Loose leads are folded into the ring-shaped space round a motor's brake. This part keeps them off what turns.

- Datum: the brake's pole face, forward positive.
- Brake body: 118 mm diameter for the first 5 mm behind the face, then 120 mm. It stands still.
- Turning parts: an armature of 118 mm from 0.3 to 6.3, and a hub flange of 110 mm in front of it.
- The potted winding ends at 14.5. No lead may slip through between it and this part; the thinnest is 1.2 mm.
- Sockets stand as near as 64 mm from the axis.
- The part is put on from the front, after the armature is in place.
- About 100 °C, up to 6,000 rpm; 3,000 a year.

A thin sleeve with a stepped bore does this, moulded in glass-filled polyamide 6, which keeps its shape at 100 °C.

It is 19 mm long: 5 mm sit on the brake's pole against the step to 120 mm, and 14 mm reach forward. That leaves 0.5 mm to the winding, less than any lead's thickness.

The seat is 118.1 mm. It must first pass over the 118 mm armature, so it cannot be a tight fit; it is glued to the pole instead. A small lead-in at its mouth helps it on. In front of the seat the bore opens to about 121 mm, which gives the turning armature 1.3 mm of air all round.

With a 1.8 mm wall the outside radius is 62.3 mm, clear of the sockets at 64 mm. In front of the seat, inside and outside taper by about 0.8°, so the part leaves a simple two-part mould, gated at its open end.

CAD program (CadQuery, mm):

```python
"""Brake guard. Sits on the brake's pole and reaches to 0.5 short of the potted winding, so that no lead in the room around it can touch what turns.

z = 0 is its front end, and z points rearward; the brake's pole face lies at z = 14.
"""

from math import radians, tan
import cadquery as cq

POLE_D = 118
POLE_L = 5
GUARD_L, GUARD_BORE, GUARD_WALL, GUARD_PLAY, GUARD_LEAD_IN = 19, 121, 1.8, 0.1, 0.6


def lean(depth, angle):
    return depth * tan(radians(angle))


GUARD_R = GUARD_BORE / 2 + GUARD_WALL

seat, step, slope = (POLE_D + GUARD_PLAY) / 2, GUARD_L - POLE_L, lean(GUARD_L, 0.6)

result = (
    cq.Workplane("XZ")
    .polyline([
        (GUARD_BORE / 2, 0),
        (GUARD_R, 0),
        (GUARD_R - slope, step),
        (GUARD_R - 1.2, GUARD_L),
        (seat + 0.4, GUARD_L),
        (seat, GUARD_L - GUARD_LEAD_IN),
        (seat + 0.05, step + 1.5),
        (GUARD_BORE / 2 - slope, step),
    ])
    .close()
    .revolve(360, (0, 0, 0), (0, 1, 0))
)
```
